A refrigerator door's window is two glass sheets, 540 mm wide, with a dry, sealed gap between them. This bar holds the sheets apart along the top edge, and another like it along the bottom.
- Gap: 12 mm, including thin beads of butyl on the bar's two faces.
- Sealant fills the outer 3 mm between the sheets, behind the bar.
- From the front, the door frame hides 10 mm of glass, measured from its edge; from behind, its glazing bead hides 7 mm. The bar must not show.
- At each end it meets an upright bar of the same depth in a square corner. Bought nylon keys with legs 3 × 10.06 mm join them from inside.
- The upright bars hold the drying agent.
- No water vapour may pass for years.
- 6,000 a year.

Vapour is what ruins a sealed window, and metal stops it where most plastics let a little through. So the bar is extruded aluminium. The price is a colder glass edge, since aluminium conducts; the frame hides most of that strip.

The section is a closed box, 11.5 mm across the gap and 5 mm deep. That leaves 0.25 mm on each face for the butyl; a box as wide as the gap would hold the sheets 12.5 mm apart. The two walls that face the glass are 0.75 mm thick and the other two 1 mm. So the hollow is 10 × 3 mm, and the keys press in 0.06 mm tight and hold the corners while the glass is laid on. The designer of the upright bars is asked to make them 11.5 mm wide too, with the same walls and hollow, or they would still hold the sheets 12.5 mm apart. With 3 mm of sealant behind it, the bar ends 8 mm from the glass edge, 2 mm inside what the frame hides from the front. From behind it misses: the bead hides only 7 mm, so 1 mm of the bar shows when the door is open. The top and bottom beads must be made 2 mm wider, to cover 9 mm of glass; the model below has only the bar, and so lacks this change.

It is sawn to 534 mm along its outer face, with 45° mitres that close the corners against the sealant. It has no holes: the drying agent is in the upright bars, and any opening here would only be another path for vapour.

The model, in CadQuery:

```python
"""Short spacer."""

import cadquery as cq

WIDTH = 594
SIDE = WIDTH / 2
STILE_BODY = 25
SPACER = 12  # the gap: the bar with its butyl beads
BUTYL = 0.25  # on each face that meets a sheet
SPACER_DEPTH = 5
EDGE_SEAL = 3
PANE_X = SIDE - STILE_BODY - 2
SPACER_LENGTH = 2 * PANE_X - 2 * EDGE_SEAL
WALL = 1
GLASS_WALL = 0.75  # toward the sheets; leaves the hollow 10 mm wide for the keys

# A profile along z; it has its full length at x = 0, and each end is mitred at 45 degrees.
# The sheets' inner faces are y = 0 and y = SPACER
half = SPACER_LENGTH / 2
bar = (
    cq.Workplane("XZ", origin=(0, BUTYL, 0))
    .polyline([
        (0, -half),
        (SPACER_DEPTH, -half + SPACER_DEPTH),
        (SPACER_DEPTH, half - SPACER_DEPTH),
        (0, half),
    ])
    .close()
    .extrude(-(SPACER - 2 * BUTYL))
)

bore = (
    cq.Workplane("XY", origin=(WALL, BUTYL + GLASS_WALL, -half))
    .rect(SPACER_DEPTH - 2 * WALL, SPACER - 2 * (BUTYL + GLASS_WALL), centered=False)
    .extrude(SPACER_LENGTH)
)

result = bar.cut(bore)
```
